This hub clamps a torch holder at any angle on the 10 mm output shaft of a weaving drive; it must carry the drive's 3 N m, yet slip at about 6 N m if the torch is knocked, to spare the gear. Along the shaft it has 17.1 mm between the gear case and a clip, and 13 mm beside the axis it carries a flat arm on two M5 screws, 8 mm either side of the axis. In front, a 14 mm wide bar on the holder pivots 3.5 mm toward the arm from the shaft's axis and 13 mm before the hub's front face, passes across to the side away from the arm, and swings ±20° in its plane at any height beside the hub. Needed: 300 a year.

A slit clamp with one screw gives any angle and a slip torque that the key sets. The M5 screw stands 19 mm from the axis. At 2 N m it pulls with about 2 kN; the metal behind the bore acts as a hinge at 9 mm, so the shaft is gripped with 2 × 28 / 9 = 6.2 kN. With a friction coefficient of 0.1 that slips at 6 N m, twice the drive's torque. Grease would lower it, so this is to be tested.

Where the upper ear leaves the round it is 7 mm thick and 16.5 mm wide, and sees about 134 MPa; the metal over the bore may see more. A user who pulls the screw to 6 N m trebles the ear's stress to 400 MPa. This would bend 6061, so I take 7075.

From 10 mm beside the axis the ear's front slopes back by 20°, the bar's own angle, and stays about 0.6 mm clear of it. The profile is milled from plate, the bore reamed and the 2 mm slit sawn last.

CAD program (CadQuery, mm):

```python
"""Holder hub. With 2 N m on its clamp screw it slips at about 6 N m, so a knock on the torch spares the worm wheel.

The shaft's axis is the y axis, which runs from the front toward the gear case, whose face lies at y = -22; x points to the arm.
"""

from math import radians, tan
import cadquery as cq

PITCH = {2: 0.4, 3: 0.5, 4: 0.7, 5: 0.8, 6: 1, 8: 1.25}  # ISO metric coarse
CLEAR = {3: 3.4, 4: 4.5, 5: 5.5, 6: 6.6}  # ISO 273 medium
LEAD_IN = 0.4
CORNER = 3.2
SLIT = 2
WEAVE_D = 10
LEAD_SWING = 20
HUB_R, HUB_Y, HUB_EAR, HUB_JAWS, HUB_PINCH = 13, (-39, -22.5), -26, (-8.5, 8), -19
HUB_SCREWS = (-8, 8)
HUB_RELIEF = -10  # from here the front of the hub's ear slopes back by LEAD_SWING, so that the holder's bar swings past it at every height


def length(limits):
    return limits[1] - limits[0]


mid = sum(HUB_Y) / 2

hub = (
    cq.Workplane("XZ", origin=(0, HUB_Y[1], 0))
    .moveTo(0, -HUB_R)
    .lineTo(HUB_R, -HUB_R)
    .lineTo(HUB_R, HUB_R)
    .lineTo(0, HUB_R)
    .threePointArc((-HUB_R, 0), (0, -HUB_R))
    .close()
    .extrude(length(HUB_Y))
    .moveTo(HUB_EAR, HUB_JAWS[0])
    .rect(-HUB_EAR, length(HUB_JAWS), centered=False)
    .extrude(length(HUB_Y))
)
hub = hub.edges(
    cq.selectors.BoxSelector((2 - HUB_R, HUB_Y[0], -9), (4 - HUB_R, HUB_Y[1], 9))
).fillet(CORNER)
hub = hub.edges("|Y and <X").fillet(1.5)

relief = (
    cq.Workplane("XY")
    .polyline([
        (HUB_RELIEF, HUB_Y[0]),
        (HUB_EAR, HUB_Y[0] + (HUB_RELIEF - HUB_EAR) * tan(radians(LEAD_SWING))),
        (HUB_EAR, HUB_Y[0]),
    ])
    .close()
    .extrude(HUB_R, both=True)
)
slit = cq.Workplane("XY").box(-HUB_EAR, length(HUB_Y), SLIT).translate((HUB_EAR / 2, mid, 0))
hub = hub.cut(relief).cut(slit)

# reamed bore with its lead-in
hub = (
    hub.copyWorkplane(cq.Workplane("ZX", origin=(0, HUB_Y[1], 0)))
    .pushPoints([(0, 0)])
    .cskHole(WEAVE_D, WEAVE_D + 2 * LEAD_IN, 90)
)

# clamp screw: clearance in the upper jaw, thread through the lower one
hub = (
    hub.copyWorkplane(cq.Workplane("XY", origin=(HUB_PINCH, mid, HUB_JAWS[1])))
    .pushPoints([(0, 0)])
    .hole(CLEAR[5], HUB_JAWS[1])
)
hub = (
    hub.copyWorkplane(cq.Workplane("XY", origin=(HUB_PINCH, mid, 0)))
    .pushPoints([(0, 0)])
    .hole(5, -HUB_JAWS[0])
)

# blind threads on deeper core holes
hub = (
    hub.copyWorkplane(cq.Workplane("YZ", origin=(HUB_R, mid, 0)))
    .pushPoints([(0, z) for z in HUB_SCREWS])
    .cboreHole(5 - PITCH[5], 5, 8.5, 8.5 + 2 * PITCH[5])
)

result = hub
```
